In a plant monitor the pot stands above its water cup on two upright plates that cross in the middle. This is the plate that is set down first. Datum: centre of the cup's floor, x along the plate, z up.

- Cup: inside radius 43.7 mm at the floor, 53.7 at the brim, z = 59.7.
- Pot: foot 56 mm across, to stand at z = 87.3. It widens to 76 mm over its 75 mm height, and is lowered in from above by someone who can't see the seat.
- Housing walls: inner faces at x = ±63, up to z = 217.
- The second plate is 3 mm thick and comes down over this one. At the centre it spans z = 22 to 87.3, and its own slot ends at z = 54.65.
- Load: a 5 N plant, at worst all on this plate.
- Its feet are always under water. One a year.

Standing in water rules out anything that swells or rusts, and a flat outline suits the laser: 3 mm acrylic.

Two feet reach x = ±43.2 and centre the plate in the cup with 0.5 mm to spare. Above them the plate narrows to a 21 mm waist. Where it passes the brim it is still only about 31 mm to each side, well inside the 53.7 mm radius. At the waist, 5 N on 21 x 3 mm is under 0.1 MPa.

The seat is 57 mm wide, 1 mm more than the pot's foot, between flanks 8 mm high that follow the pot's taper. From these, horns slope outward to z = 133 and lead the pot down to a seat that nobody can see. They end at x = ±62, 1 mm from the housing, which also keeps the stand from tipping.

A slot 3.2 mm wide, open at the top with a flared mouth, runs down to z = 54.65 for the second plate.

The model, in build123d:

```python
"""Lower stand plate, drawn flat: y is the height over the cup's floor, and z, from 0 to 3, runs through the thickness."""

from build123d import *

WALL = 2
SLOT_PLAY, LEAD_IN = 0.2, 0.8  # of the halving slot
SLEEVE_X = 130  # the sleeve is the housing, measured outside
SLEEVE_H = 220
FOAM_T = 2
TRAY_WALL = 0.4
CUP_FOOT_D = 88
CUP_WALL = 0.3
CUP_Z = TRAY_WALL + FOAM_T  # the cup's underside, over the sleeve's foot
POT_TOP_D = 76
POT_FOOT_D = 56
POT_H = 75
POT_SUNK = 55  # its rim below the sleeve's
STAND_T, STAND_R, STAND_PLAY, STAND_WALL_GAP = 3, 1.5, 0.5, 1
STAND_SEAT = SLEEVE_H - POT_SUNK - POT_H - CUP_Z - CUP_WALL
STAND_FOOT, STAND_ARCH, STAND_WAIST, STAND_SHOULDER = (12, 4), 22, (10, 36), (46, 76)
CRADLE_H, HORN_H, HORN_W = 8, 46, 4


def halving_slot(thickness, depth):
    """From its flared mouth at the origin toward +y."""
    half = (thickness + SLOT_PLAY) / 2
    with BuildSketch() as slot:
        Polygon((0, 0), (half + LEAD_IN, 0), (half, LEAD_IN), (half, depth), (0, depth), align=None)
        mirror(about=Plane.YZ)
    return slot.sketch


def stand_outline(sleeve):
    """Two feet that centre it in the cup, a cradle for the pot, and two horns that reach to the sleeve's walls."""
    toe, reach = CUP_FOOT_D / 2 - CUP_WALL - STAND_PLAY, sleeve / 2 - WALL - STAND_WALL_GAP
    seat, top = POT_FOOT_D / 2 + STAND_PLAY, STAND_SEAT + HORN_H
    cradle = seat + (POT_TOP_D - POT_FOOT_D) / 2 * CRADLE_H / POT_H
    rounded = [(toe - STAND_FOOT[0], 0), (toe, 0), (toe, STAND_FOOT[1]), STAND_WAIST, STAND_SHOULDER, (reach, top - 2 * HORN_W), (reach, top), (reach - HORN_W, top), (cradle, STAND_SEAT + CRADLE_H)]
    with BuildSketch() as outline:
        Polygon((0, STAND_ARCH), *rounded, (seat, STAND_SEAT), (0, STAND_SEAT), align=None)
        fillet([outline.vertices().sort_by_distance(corner)[0] for corner in rounded], STAND_R)
        mirror(about=Plane.YZ)
    return outline.sketch


with BuildPart() as plate:
    with BuildSketch():
        add(stand_outline(SLEEVE_X))
        with Locations((0, STAND_SEAT)):
            add(halving_slot(STAND_T, (STAND_SEAT - STAND_ARCH) / 2), rotation=180, mode=Mode.SUBTRACT)
    extrude(amount=STAND_T)

result = plate.part
```
